This piece leads the air from a robot's dust box to its blower and also holds the blower down. Datum: robot centre on the floor, X right, Y forward, Z up.

The dust box's outlet spans X 24.2 to 72 and Z 44.7 to 55.8. The foam round it is free to Y −29 and wants about 1.5 mm of squeeze. The blower stands upright at (42, 72), its top at Z 41, with an inlet collar Ø27 up to Z 42.6. Round the collar lies a foam ring, Ø27 to Ø37, 3 mm thick, to be squeezed by a third. Posts for 2.9 mm tapping screws end at Z 43, at (16, 39), (69.5, 39) and (36, 106).

A circuit board covers everything from Y 42 forward at Z 59, and another air spout ends at X 19.2 beside the outlet. Suction reaches 3,500 Pa. Clean, dry air; 60,000 a year.

I make the duct in one piece, so there is no seam to leak. That means a single long mould slide, drawn out through the mouth, so the passage must widen steadily toward the dust box. Its height grows from about 8 mm beyond the blower to 11.5 mm at the mouth, and its plan from a round nose of R19 to about 52 mm outside.

The mouth's face stands at Y −30.5 and presses 1.5 mm into the foam. The flat underside at Z 43 squeezes the ring from 3 to 2 mm, and a Ø27.6 hole lies right over the collar. Three ears, 2 mm thick, take the screws, so the same screws clamp duct, foam and blower.

ABS with roof and sides of 1.5 mm is strong and stiff enough: 3,500 Pa over a 48 mm span, taken as simply supported, gives about 2.7 MPa and, at a modulus of 2,200 MPa, a sag of about 0.4 mm. The floor thickens from 1.5 mm at the mouth to about 2.8 mm beyond the blower, because the passage rises over a flat underside; that end cools slowest in the mould. The roof slopes from Z 57.5 at the mouth to about 56 where the board begins, which leaves room for its solder joints. The outer edges are rounded.

The part in build123d (millimetres):

```python
"""Air duct."""

from math import acos, atan2, cos, degrees, hypot, radians, sin, tan
from build123d import *

WALL, DRAFT = 2, 0.6
LEAN = tan(radians(DRAFT))
COVE = 0.8
CLEAR = 3.2
FAN_AT = (42, 72)
DUCT_X, DUCT_Z, DUCT_NOSE, DUCT_T = (22, 74), (43, 57.5), 19, 1.5
DUCT_POSTS = ((16, 39), (69.5, 39), (36, 106))
BAY_Y = -32
PORT_Y = -30.5


def polar(r, angle, x=0, y=0):
    return x + r * cos(radians(angle)), y + r * sin(radians(angle))


def disc(d, x=0, y=0):
    with BuildSketch() as sketch:
        with Locations((x, y)):
            Circle(d / 2)
    return sketch.face()


def discs(d, points):
    return [disc(d, *p) for p in points]


def upward(face):
    return face if face.normal_at().Z > 0 else Face(Wire([e.reversed() for e in face.outer_wire().order_edges()[::-1]]))


def outline(*corners):
    area = sum(a[0] * b[1] - b[0] * a[1] for a, b in zip(corners, corners[1:] + corners[:1]))
    return Face(Wire.make_polygon(corners if area > 0 else corners[::-1]))


def hull(*circles):
    """The outline of a band round circles (x, y, r), taken anticlockwise."""
    ways = [degrees(atan2(b[1] - a[1], b[0] - a[0]) - acos((a[2] - b[2]) / hypot(b[0] - a[0], b[1] - a[1]))) for a, b in zip(circles, circles[1:] + circles[:1])]
    edges = []
    for k, (x, y, r) in enumerate(circles):
        start, sweep, (nx, ny, nr) = ways[k - 1], (ways[k] - ways[k - 1]) % 360, circles[(k + 1) % len(circles)]
        edges.append(Edge.make_three_point_arc(*(polar(r, start + sweep * t, x, y) for t in (0, 0.5, 1))))
        edges.append(Edge.make_line(polar(r, ways[k], x, y), polar(nr, ways[k], nx, ny)))
    return Face(Wire(edges))


def slot(d, a, b):
    return hull((*a, d / 2), (*b, d / 2))


ALONG_X = Plane.YZ


def drawn(face, z0, z1, draft=DRAFT, on=Plane.XY):
    face, rise = upward(face), (0, 0, abs(z1 - z0))
    solid = Solid.extrude_taper(face, rise, draft) if draft else Solid.extrude(face, rise)
    return on * (Pos(0, 0, z0) * (solid if z1 > z0 else solid.mirror(Plane.XY)))


def many(faces):
    return faces if isinstance(faces, list) else [faces]


def pad(faces, z0, z1, draft=DRAFT, on=Plane.XY):
    add([drawn(f, z0, z1, draft, on) for f in many(faces)])


def pocket(faces, z0, z1, draft=DRAFT, on=Plane.XY):
    add([drawn(f, z0, z1, draft, on) for f in many(faces)], mode=Mode.SUBTRACT)


def cut(solids):
    add(solids, mode=Mode.SUBTRACT)


def duct_body(inset):
    """The duct from its mouth to the blower, or with inset its passage."""
    (x0, x1), (z0, z1), far = DUCT_X, DUCT_Z, FAN_AT[1] + DUCT_NOSE
    plan = hull((x0 + 4, BAY_Y - 12, 4.2 - inset), (x1 - 3, BAY_Y - 12, 4.2 - inset), (FAN_AT[0] + 0.3, FAN_AT[1], DUCT_NOSE - inset))
    rise = (far - PORT_Y) * LEAN
    side = outline((PORT_Y, z0 + inset), (far, z0 + inset + rise * bool(inset)), (far, z1 - inset - 1.8 * rise), (PORT_Y, z1 - inset))
    body = drawn(plan, z0, z1) & drawn(side, 0, 100, 0, ALONG_X)
    edges = [e for e in body.edges() if (e @ 0.5).Y > PORT_Y + 1 and abs((e % 0.5).Z) < 0.5 and (e @ 0.5).Z > z0 + 0.1]
    return body.fillet(COVE + DUCT_T - inset, edges)


with BuildPart() as duct:
    add(duct_body(0))
    pad([slot(7.5, p, (FAN_AT[0], min(p[1], FAN_AT[1]))) for p in DUCT_POSTS], DUCT_Z[0], DUCT_Z[0] + WALL, 0)
    cut(duct_body(DUCT_T))
    pocket([disc(27.6, *FAN_AT), *discs(CLEAR, DUCT_POSTS)], DUCT_Z[0], DUCT_Z[0] + 2.9, 0)

result = duct.part
```
